On a backhoe frame, the seat stands on a leaning square tube. Each side of the tube needs a brace between the shelf below and the flange above.

Datum: the tube's centre at the shelf's top face; "back" is the way the tube leans.

- Tube: 76.2 mm square, leaning back 38 degrees, 163 mm high.
- Shelf: 12.7 mm steel, running 74 mm back from the datum.
- Flange: 7.9 mm thick, its underside 163 mm up, from 69 to 199 mm back.
- M8 nuts hang under the flange, 56 mm each side of the middle plane, and need a spanner.
- A 1,200 N sitter is centred about 360 mm back, on rough roads.
- 800 a year.

The sitter's moment at the shelf is 1,200 N x 0.36 m = 432 Nm. That is little for the tube, but shaking repeats it at the weld corners, so the brace should lengthen both joints.

A flat laser-cut plate of 6.35 mm S355 lies against each side of the tube. It reaches 44.5 mm from the middle plane, about 4 mm short of the nuts' corners.

Foot and head are both 108 mm long, from 42 mm ahead of the tube's centre to 66 mm behind. The tube's cut end is 97 mm long, so the plate stops 6 mm short of it in front, where a weld can run, and stands 18 mm proud behind. There it carries the joint past the tube's rear corner, on the shelf and under the flange. The rear edge is drawn in between, with a 25 mm radius where it turns out to the 14 mm deep nose.

The part in FreeCAD (millimetres):

```python
"""Seat gusset, drawn flat: x runs back, y up, z through the plate. The brief's datum is at x = BEAM_FOOT_X, y = DECK_Z."""

from math import radians, tan
import FreeCAD as App
import Part
from FreeCAD import Vector

T6 = 6.35
DECK_Z = 328
BEAM_LEAN = 38
BEAM_X = 388
FLANGE_Z = 491
BEAM_FOOT_X = BEAM_X - (FLANGE_Z - DECK_Z) * tan(radians(BEAM_LEAN))

nose = [Vector(BEAM_X + 15, FLANGE_Z - 26), Vector(BEAM_X + 66, FLANGE_Z - 14), Vector(BEAM_X + 66, FLANGE_Z)]


def edge_at(shape, corner):
    middle = corner + Vector(0, 0, T6 / 2)
    return min(shape.Edges, key=lambda e: e.CenterOfMass.distanceToPoint(middle))


points = [Vector(BEAM_FOOT_X - 42, DECK_Z), Vector(BEAM_FOOT_X + 66, DECK_Z), *nose, Vector(BEAM_X - 42, FLANGE_Z)]
result = Part.Face(Part.makePolygon(points + points[:1])).extrude(Vector(0, 0, T6))
result = result.makeFillet(25, [edge_at(result, nose[0])])
result = result.makeFillet(6, [edge_at(result, nose[1])])

Part.show(result)
```
